Two small sensor boards at a robot's nose look down at a black line. They need something to hold them, and to keep their long-legged eyes straight and out of side light.

From the caster's axis (y rearward) and the floor, in mm:
- Boards: 32 x 14.2 x 1.6, middles at x ±9.7, front edges at y -22, undersides at z 26.7.
- Eyes: 10.2 x 5.8, at y -18.6, hanging down to lenses at z 7.
- Board pins: at y 8, pointing up into sockets fixed above. The boards must not sink out of them.
- Below: a steel flange, 30 across, top at z 22.3; its screw heads reach z 24.7 at x ±19.

The fork's crossbar swings ahead of y -27. The boards should go in and out by hand, without screws. 300 a year.

The boards must snap in, so the holder is PETG, printed solid and upright so that its rails bend along the layers.

A central rib, 5.2 mm wide, stands on the flange and carries a 1.8 mm deck under the boards. With support below and sockets above, the pins can't slip out. The deck's underside is at z 24.9, just over the screw heads.

Each outer rail is 1.4 mm thick and joined to the deck only over 2 mm at its middle. Both ends can therefore spring aside. A lip of 0.55 mm at each end holds the board with 0.2 mm of play above it. Across, the rail can't give at its middle, and a rib of 5.2 mm would leave just the board's own 14.2 mm, so that a printed holder could jam it. Above the deck the rib is therefore 4.8 mm wide, which gives each board 0.2 mm. The lips still reach at least 0.35 mm over it.

In front, an apron reaches down to the lenses. Each eye stands in a pocket 10.8 mm wide, which guides its long legs. A 2 mm front wall and 8.6 mm of material between the pockets keep light out on those sides. With an open rear, an eye could bend backward and would get light from behind. So the apron has a 0.8 mm rear wall behind both pockets, from y -15.4 to -14.6 and up to the deck. A straight wall would run 0.4 mm into the flange, so between the pockets its rear face is hollowed to a radius of 15.2 mm about the caster's axis. It joins the apron on both sides of each pocket, and clears the eyes by 0.3 mm and the flange by 0.2 mm. The front face is at y -24, 3 mm short of the crossbar's space.

CAD program (build123d, mm):

```python
"""Line sensor holder. Carries both line boards and guides and shades their eyes; it stands on the caster's flange, under the sockets for the boards' pins."""

from build123d import *

CUT = Mode.SUBTRACT
WHEEL_D = 65
AXLE_Z = WHEEL_D / 2
GEARBOX_H = 22.4
BASE_TOP = AXLE_Z - GEARBOX_H / 2
FLANGE_D = 30
FLANGE_T = 1
BOARD_T = 1.6
LINE_X = 9.7
LINE_W = 14.2
LINE_FRONT = -22
LINE_Z = 26.7
LINE_PINS_Y = 8
LINE_EYE_Z = 7
HOLDER_HALF, HOLDER_T = 19, 2
RAIL_T, RAIL_GAP, LIP, LIP_L = 1.4, 0.7, 0.55, 3


def block(x, y, z, mode=Mode.ADD):
    """A box between two values on each axis."""
    spans = [sorted(v) if isinstance(v, tuple) else (-v, v) for v in (x, y, z)]
    with Locations(tuple((a + b) / 2 for a, b in spans)):
        Box(*(b - a for a, b in spans), mode=mode)


def outline(*corners):
    """A closed outline through (x, y) or (x, y, corner radius)."""
    with BuildSketch() as sketch:
        points = [c[:2] for c in corners]
        area = sum(a[0] * b[1] - a[1] * b[0] for a, b in zip(points, points[1:] + points[:1]))
        Polygon(*(points if area > 0 else points[::-1]), align=None)
        for x, y, *radius in corners:
            if radius:
                fillet(sketch.vertices().sort_by_distance((x, y, 0))[0], radius[0])
    return sketch.sketch


def mirrored(*corners):
    """The corners of a half outline, and those of its other half."""
    return [*corners, *((-x, *rest) for x, *rest in reversed(corners) if x)]


def across_y(sketch, y0, y1, mode=Mode.ADD):
    """Extrudes a sketch in (x, z) from y0 to y1."""
    extrude(Plane.XZ.offset(-y0) * sketch, y1 - y0, dir=(0, 1, 0), mode=mode)


front, rear, deck, top = LINE_FRONT - HOLDER_T, LINE_PINS_Y - 2, LINE_Z - 1.8, LINE_Z + BOARD_T
edge, rib = LINE_X + LINE_W / 2, LINE_X - LINE_W / 2
back, low, middle = -FLANGE_D / 2 - 0.4, 17.2, (LINE_FRONT + rear) / 2
shade = back + 0.8  # rear face of the wall behind the eyes
apron = outline(*mirrored((low, LINE_EYE_Z, 3), (low, 17, 10), (HOLDER_HALF, deck), (HOLDER_HALF, LINE_Z)))
catch = top + 0.2
lip = outline((edge, top), (edge, catch), (edge - LIP, catch), (edge - LIP, catch + 0.4), (edge + 0.4, catch + 1.8), (edge + RAIL_T, catch + 1.8), (edge + RAIL_T, top))
with BuildPart() as part:
    across_y(apron, front, shade)
    with Locations((0, 0, deck / 2)):  # hollows the rear wall round the caster's flange
        Cylinder(FLANGE_D / 2 + 0.2, deck, mode=CUT)
    block(edge - RAIL_GAP, (back, rear), (deck, LINE_Z))
    block(rib - 0.2, (front, rear), (LINE_Z, top))  # gives each board 0.2 of play across
    block(rib, (back, rear), (BASE_TOP + FLANGE_T, deck))  # rides on the flange
    block((edge - 1.5, HOLDER_HALF), (front, LINE_FRONT), (LINE_Z, catch + 1.8))
    block((LINE_X - 5.4, LINE_X + 5.4), (LINE_FRONT, back), (LINE_EYE_Z, LINE_Z), CUT)
    # A rail that is fast only at its middle springs aside for the board
    block((edge - RAIL_GAP, HOLDER_HALF), (LINE_FRONT, shade), (deck - 2, LINE_Z), CUT)
    block((edge, edge + RAIL_T), (LINE_FRONT + RAIL_GAP, rear), (deck, top))
    block((edge - RAIL_GAP, edge), (middle - 1, middle + 1), (deck, LINE_Z))
    for y in (LINE_FRONT + RAIL_GAP, rear - LIP_L):
        across_y(lip, y, y + LIP_L)
    split(bisect_by=Plane.YZ)
    mirror(about=Plane.YZ)

result = part.part
```
